A laboratory tap has a tapered plug that a coil spring draws into its seat from the small end. This piece stands between the tap body and that spring. Distances run along the plug's axis from the flat on the tap body.

1. The flat lies in a slot 12.6 mm high.
2. The plug's small end is 8.8 mm across and flush with the flat when new. Behind that end the plug widens by 1 mm in every 6 mm. It may sink out by 2 mm as the taper wears, and must stay free.
3. A 6 mm tail runs on from the plug and turns with it.
4. The spring is 8.4 mm outside and 6.8 mm inside. Its far end is held at 8.6 mm, and it must be 5.6 mm long when fitted. It pushes with 15 N.
5. It comes off by hand for cleaning and goes through steam at 121 °C.
6. 2,000 a year are needed.

The spring's near end has to sit at 8.6 - 5.6 = 3 mm, so the piece is 3 mm high. I split that into a 2 mm deep bore and a 1 mm floor. The bore gives the plug its full wear travel before it touches.

The bore is 9.4 mm, nearly 0.3 mm a side round the plug's end. It is tightest at the rim when the plug has sunk out by 2 mm: there the plug is 8.83 + 2 / 6 = 9.17 mm across, which leaves 0.12 mm a side. The cup can shift by only 0.1 mm on the tail, so the plug stays free. The floor has a 6.2 mm hole. It runs on the 6 mm tail with 0.1 mm a side, which centres the cup, and it is smaller than the spring's inside, so the whole end coil is carried. Outside, 12 mm leaves 0.3 mm a side in the slot.

It is turned from 316 bar in one chucking, since every face can be reached from the open end or at part-off. Passivated 316 stands the steam.

The model, in build123d:

```python
"""Spring cup."""

from math import radians, tan
from build123d import *

DRAW = 2
CUP_D, CUP_BORE, CUP_HOLE, CUP_FLOOR = 12, 9.4, 6.2, 1  # clears the taper's small end


def outline(*corners):
    """A closed outline through corners (x, y), or (x, y, radius) where they are rounded."""
    points, spans, edges = [Vector(c[:2]) for c in corners], [], []
    for corner, before, here, after in zip(corners, points[-1:] + points, points, points[1:] + points):
        back, on = (before - here).normalized(), (after - here).normalized()
        run = corner[2] / tan(radians(back.get_angle(on) / 2)) if corner[2:] else 0
        spans.append((here + back * run, here + on * run))
        if run:
            edges.append(Edge.make_tangent_arc(spans[-1][0], -back, spans[-1][1]))
    return Face(Wire(edges + [Edge.make_line(a[1], b[0]) for a, b in zip(spans, spans[1:] + spans)]))


def turned(*corners):
    """A body of revolution about z, through corners (radius, z)."""
    half = outline(*corners)
    with BuildPart() as body:
        with BuildSketch(Plane.XZ):
            add(half)
        revolve(axis=Axis.Z)
    return body.part


def cup_inside():
    """From the rim, which is z = 0 and bears on the tap body."""
    return [(CUP_BORE / 2, 0), (CUP_BORE / 2, -DRAW), (CUP_HOLE / 2, -DRAW), (CUP_HOLE / 2, -DRAW - CUP_FLOOR)]


result = turned(*cup_inside(), (CUP_D / 2, -DRAW - CUP_FLOOR), (CUP_D / 2, 0))
```
